Background: a bevel gear in a robot's wrist needs its front bearing held in a large bore, just behind its teeth. Design the piece that holds it. Heights are from a step in that bore, positive toward the reducer.

- Wrist bore: 80 mm above the step, 74 mm below it. The wrist is cast aluminium.
- Reducer: a pilot ring, 68 mm inside and 80 outside, comes down to 5 mm when its screws are tight and its flange bears on the wrist's face at 9 mm. No other screws are available.
- Bearing: 32 mm outside, from -6 to 3 mm. From there a 24 mm sleeve, which turns with the bevel's stem, runs up into the reducer.
- The bevel's back face turns at -7 mm.
- Load on the bearing: about 800 N sideways and 160 N toward the reducer, in both directions of turning.
- Grease must pass freely between the gear's chamber and the reducer.
- Needed: 600 a year.

The reducer can press the plate in: tightening its screws drives the plate home. A rim 5 mm thick would fill the space between the step and the pilot ring exactly, but that leaves no room for error: a rim a few hundredths too thick keeps the reducer's flange off the wrist. So the rim is 4.95 mm thick. The plate stops 0.05 mm above the step, with the pilot ring behind it against the thrust.

At 80.02 mm the rim would be a light press in its bore, which centres the bearing only while the wrist is cool. Across 80 mm, aluminium outgrows steel by about 0.0008 mm per kelvin, so that press would be gone 25 K above 20 °C, and at 60 °C, which a reducer may reach, the plate would have 0.012 mm of play. The rim is turned to 80.07 mm instead, which leaves 0.038 mm of press at 60 °C. It takes a few kilonewtons to push in, which the reducer's screws can pull.

Below the step a 72 mm hub reaches down to -6 mm, level with the bearing's front and 1 mm clear of the bevel. Its bore is 0.01 mm under the bearing's ring. The thrust always pushes toward the reducer, so one lip on that side is enough; it is 2 mm thick and leaves a 28 mm opening.

Four 10 mm holes on a 56 mm circle let the grease through. They lie between the bearing and the pilot ring, so neither covers them. The plate is turned from C45 bar, and the holes are drilled in a jig.

CAD program (FreeCAD, mm):

```python
"""Crown plate. Z runs toward the reducer from the point where the bevels' axes meet; the step in the bore is at z = 45."""

import math
import FreeCAD as App
import Part
from FreeCAD import Vector

EDGE = 0.5  # chamfer of turned edges
TIGHT = 0.02  # the bearing's seat is half as much under its ring
RIM_PRESS = 0.07  # the steel rim is so much over its bore, since the aluminium outgrows it when warm
RIM_ROOM = 0.05  # the rim stops so far above the step, so that the reducer's flange bears


def circle_of(count, pcd, start=0):
    return [(pcd / 2 * math.cos(a), pcd / 2 * math.sin(a)) for a in (math.radians(start + 360 * k / count) for k in range(count))]


def broken(points, size=EDGE):
    """A turned outline (r, z), listed anticlockwise, with its square outer edges chamfered."""
    points = [Vector(r, 0, z) for r, z in points]
    out = []
    for a, b, c in zip([points[-1], *points], points, [*points[1:], points[0]]):
        u, v = (b - a).normalize(), (c - b).normalize()
        if u.cross(v).y < -0.999:
            out += [b - u * size, b + v * size]
        else:
            out.append(b)
    return out


BEND_SPIGOT = 80
SPIGOT_LENGTH = 4
B6002_OUTSIDE, B6002_WIDTH = 32, 9
HEAD_Y = 54
WRIST_WAY_Y = HEAD_Y - (SPIGOT_LENGTH + 5)
WRIST_WAY_D = BEND_SPIGOT - 6  # the crown bevel passes it, and its bearing plate stops just above the step
CROWN_SEAT = 39


def bearing_plate(d, hub, seat, z0, z1):
    """Holds an input bevel's front bearing, which begins at seat. Its rim, from z0 to z1, is a press fit, which the reducer drives home toward a step of the casting"""
    bore, lip = (B6002_OUTSIDE - TIGHT / 2) / 2, seat + B6002_WIDTH
    return broken([(bore, seat), (hub / 2, seat), (hub / 2, z0), (d / 2, z0), (d / 2, z1), (14, z1), (14, lip), (bore, lip)])


CROWN_PLATE = bearing_plate(BEND_SPIGOT + RIM_PRESS, WRIST_WAY_D - 2, CROWN_SEAT, WRIST_WAY_Y + RIM_ROOM, HEAD_Y - SPIGOT_LENGTH)
CROWN_PLATE_WAYS = [Part.makeCylinder(10 / 2, 15, Vector(x, y, HEAD_Y - SPIGOT_LENGTH - 15)) for x, y in circle_of(4, 56)]  # for the grease

profile = Part.Face(Part.makePolygon([*CROWN_PLATE, CROWN_PLATE[0]]))
plate = profile.revolve(Vector(0, 0, 0), Vector(0, 0, 1), 360)

result = plate.cut(CROWN_PLATE_WAYS)
Part.show(result)
```
